Subject: the fixed part of a drone's fin, which the depot must be able to take off and replace.

Datum: y aft of the wing's leading edge, z above the ground, x 0 the centre plane. It stands on the tail's saddle, whose top falls from z 145 at y 684 to z 137.5 at y 810, with a raised part ahead of it up to z 178. A carbon tube, 7.9 mm, belongs to the fin. It stands at y 773 between z 100 and 210, and its lower end drops into a socket in the tail. Two ears on the saddle, 20.2 mm apart inside, grip the fin at y 700 between z 140 and 158. An M3 screw in a 6 mm sleeve, 20 mm long, passes through at z 152.

The rudder hinges at y 814 from z 138 to 376, on pins at z 192 and 312. Its servo, 24 × 12 × 27 mm, has its arm at y 754, z 218. The servo's lead comes up from the tail through a 9 mm hole in the saddle, at x 0, y 724. With the rudder we need about 0.04 m² below z 420. Side load: 10 N. 400 a year.

Ten newtons over this area is a job for moulded foam; the tube and the screw carry it into the tail. The section is a symmetric aerofoil, up to about 27 mm thick at the foot and 7 mm at the tip, which ends at z 408.

The tube's hole is drilled after moulding, as it runs upward, across the mould's opening direction. It goes up to z 211, so about 70 mm of the tube sits in foam. There the fin is still 19 mm thick or more, which leaves over 5 mm on each side.

At the ears both faces are cut back to leave 20 mm, the sleeve's length. The screw then clamps the sleeve and doesn't crush the foam. A 6.1 mm hole takes it.

The servo's pocket, its lead's groove and the hinge slots all open to one face, so they are moulded in. Behind the servo about 7 mm of foam remains. The rudder's cut-out is open below and leaves 1 mm above the rudder.

The part in build123d (millimetres):

```python
"""Fin, drawn lying flat and mirrored at the end: in the result the height above the ground runs along -x, y is aft as in the brief, and z is measured from the centre plane."""

import math
from collections import namedtuple
from functools import cache
from build123d import *

PORT, STARBOARD = 1, -1
SIDES = (PORT, STARBOARD)
X = Vector(1, 0, 0)
Z = Vector(0, 0, 1)
CUT = Mode.SUBTRACT
GLUE = 0.1
EDGE = 3  # the thinnest trailing edge that foam fills
FIN = [(z, front, 0, back, 0, thick, 0) for z, front, back, thick in  # drawn lying flat, like a tailplane
       ((119, 604, 876, 32), (146, 622, 874, 26), (168, 652, 872, 23), (195, 676, 871, 21), (285, 710, 868, 17), (375, 743, 865, 13), (399, 759, 865, 11), (408, 785, 864, 6))]
FIN_FOOT = [(145, 684), (137.5, 810), (137.5, 880), (420, 880), (420, 640), (178, 640), (178, 675)]  # z, y: where the fin parts from its saddle
FIN_UPRIGHT, FIN_PLACE = (Plane((0, 0, 0), x_dir=side * Z, z_dir=-side * X).location for side in SIDES)  # as drawn, and mirrored to starboard
FIN_SPAR_Y, FIN_SPAR_D, FIN_SPAR_Z = 773, 8, (100, 210)
LOCK_Y, LOCK_Z, LOCK_X, LOCK, LOCK_FOOT = 700, 152, 10, (20, 18, 2.5), 140
Flap = namedtuple("Flap", "frame length hinges horn droop rise")
RUDDER = Flap(Location((138, 814, 0)), 238, (54, 174), 80, 0, -3)
FLAP_GAP = 1
HINGE_D = 3
HINGE_LEG = 18
LINK = 60
SERVO, SERVO_SHAFT, SERVO_TOP, SERVO_LUGS = (24, 12, 27), 6, 5, 33
LEAD_OUT = 28
LEAD_AHEAD = 30


def block(x, y, z):
    return Solid.make_box(x[1] - x[0], y[1] - y[0], z[1] - z[0], Plane((x[0], y[0], z[0])))


def about(middle, size):
    return middle - size / 2, middle + size / 2


def core_pin(d, start, way, length):
    return Solid.make_cylinder(d / 2, length, Plane(start, z_dir=way))


def outline(points, radius=0):
    with BuildSketch() as sketch:
        with BuildLine():
            Polyline(*points, close=True)
        make_face()
        if radius:
            fillet(sketch.vertices(), radius)
    return sketch.sketch


def prism(plane, shape, span, draft=0):
    with BuildPart() as part:
        with BuildSketch(plane.offset(span[0])):
            add(shape)
        extrude(amount=span[1] - span[0], taper=draft)
    return part.part.solid()


def handed(shape, side):
    return shape if side == PORT else shape.mirror(Plane.YZ)


def between(rows, count):
    """Rows at even steps, on curves that pass through the given ones and never overshoot them."""
    steps = [math.hypot(b[0] - a[0], max(abs(v - u) for u, v in zip(a[1:], b[1:]))) for a, b in zip(rows, rows[1:])]
    rates = [[(v - u) / h for u, v in zip(a, b)] for a, b, h in zip(rows, rows[1:], steps)]
    slopes = [rates[0], *([2 * p * q / (p + q) if p * q > 0 else 0 for p, q in zip(a, b)] for a, b in zip(rates, rates[1:])), rates[-1]]
    out = []
    for i in range(count):
        s, k = i * sum(steps) / (count - 1), 0
        while k < len(steps) - 1 and s > steps[k]:
            s, k = s - steps[k], k + 1
        t, h = s / steps[k], steps[k]
        out.append([(1 + 2 * t) * (1 - t) ** 2 * a + t * (1 - t) ** 2 * h * p + t * t * (3 - 2 * t) * b + t * t * (t - 1) * h * q
                    for a, b, p, q in zip(rows[k], rows[k + 1], slopes[k], slopes[k + 1])])
    return out


def foil_point(row, s, face, edge=EDGE):
    """On a NACA four-digit section, s of the chord back; face: 1 above, -1 below, 0 the mean line."""
    x, y0, z0, y1, z1, thick, camber = row
    mean = (0.8 * s - s * s) / 0.16 if s < 0.4 else (0.2 + 0.8 * s - s * s) / 0.36
    half = 5 * thick * (0.2969 * math.sqrt(s) - 0.126 * s - 0.3516 * s ** 2 + 0.2843 * s ** 3 - 0.1036 * s ** 4) + edge / 2 * s
    return Vector(x, y0 + s * (y1 - y0), z0 + s * (z1 - z0) + camber * mean + face * half)


def foil(row, edge=EDGE, count=10):
    points = [foil_point(row, (k / count) ** 2, 1 if k < 0 else -1, edge) for k in range(-count, count + 1)]
    return Wire([Edge.make_spline(points, parameters=list(range(len(points)))), Edge.make_line(points[-1], points[0])])


def aerofoil(rows, count, edge=EDGE, points=10):
    return Solid.make_loft([foil(row, edge, points) for row in between(rows, count)])


@cache
def fin_skin():
    return aerofoil(FIN, 28)


def fin_zone():
    return prism(Plane.XY, outline(FIN_FOOT), (-30, 30))


def servo_y(flap):
    return -math.sqrt(LINK ** 2 - flap.rise ** 2)


def drooped(flap):
    return flap.frame * Rot(-flap.droop, 0, 0)


def at_servo(flap):
    return flap.frame * Pos(flap.horn, servo_y(flap), flap.rise)


def hinge_slots(flap):
    slot = block(about(0, HINGE_D + GLUE), about(0, 2 * HINGE_LEG + 1), (-18, HINGE_D / 2 + GLUE / 2)) + block(about(0, 6), about(0, 6), (-18, 18))
    return [slot.moved(drooped(flap) * Pos(x, 0, 0)) for x in flap.hinges]


def flap_bay(flap):
    """In the fixed surface: the flap's cut-out, the hinge slots and the servo's pocket."""
    length, thick, height = SERVO
    pocket = block((-SERVO_TOP - height - GLUE, -SERVO_TOP + GLUE), (SERVO_SHAFT - length - GLUE, SERVO_SHAFT + GLUE), (-20, thick / 2)).fuse(
        block((-12.2, -9.8), about(SERVO_SHAFT - length / 2, SERVO_LUGS + 0.4), (-20, thick / 2)),
        block((-SERVO_TOP, 4), about(0, 20), (-20, thick / 2)),
        block(about(-LEAD_OUT, 4.4), (-LEAD_AHEAD, 0), (-20, thick / 2)))
    cutout = block((-FLAP_GAP, flap.length + FLAP_GAP), (-FLAP_GAP, 90), (-24, 24))
    return [cutout.moved(flap.frame), *hinge_slots(flap), pocket.moved(at_servo(flap))]


def lead_groove(flap, length):
    way = outline([(-LEAD_OUT + 2, -LEAD_AHEAD - 2), (-LEAD_OUT + 2, -LEAD_AHEAD + 7), (-LEAD_OUT - 2, -LEAD_AHEAD + 7), (-LEAD_OUT - 7, -LEAD_AHEAD + 2),
                   (-LEAD_OUT - length, -LEAD_AHEAD + 2), (-LEAD_OUT - length, -LEAD_AHEAD - 2)])
    return prism(Plane.XY, way, (-20, SERVO[1] / 2)).moved(at_servo(flap))


def lock_seat():
    return block((LOCK_X, 24), about(LOCK_Y, LOCK[0] + 0.2), (LOCK_FOOT - GLUE, LOCK_FOOT + LOCK[1] + GLUE))


def fin_outside():
    return fin_skin() & fin_zone()


def fin_cores():
    return [*flap_bay(RUDDER), lead_groove(RUDDER, 56), lock_seat().moved(FIN_UPRIGHT.inverse()), core_pin(6 + GLUE, (LOCK_Z, LOCK_Y, -20), Z, 40)]


def fin_dents():
    return [lock_seat().moved(FIN_UPRIGHT.inverse()).mirror(Plane.XY)]


outside = fin_outside()
hollows = [*fin_cores(), *fin_dents(), core_pin(FIN_SPAR_D, (FIN_SPAR_Z[1] + 1, FIN_SPAR_Y, 0), -X, 90)]
side = STARBOARD

with BuildPart() as piece:
    add(outside)
    for hollow in hollows:
        add(hollow, mode=CUT)

result = handed(piece.part, side)
```
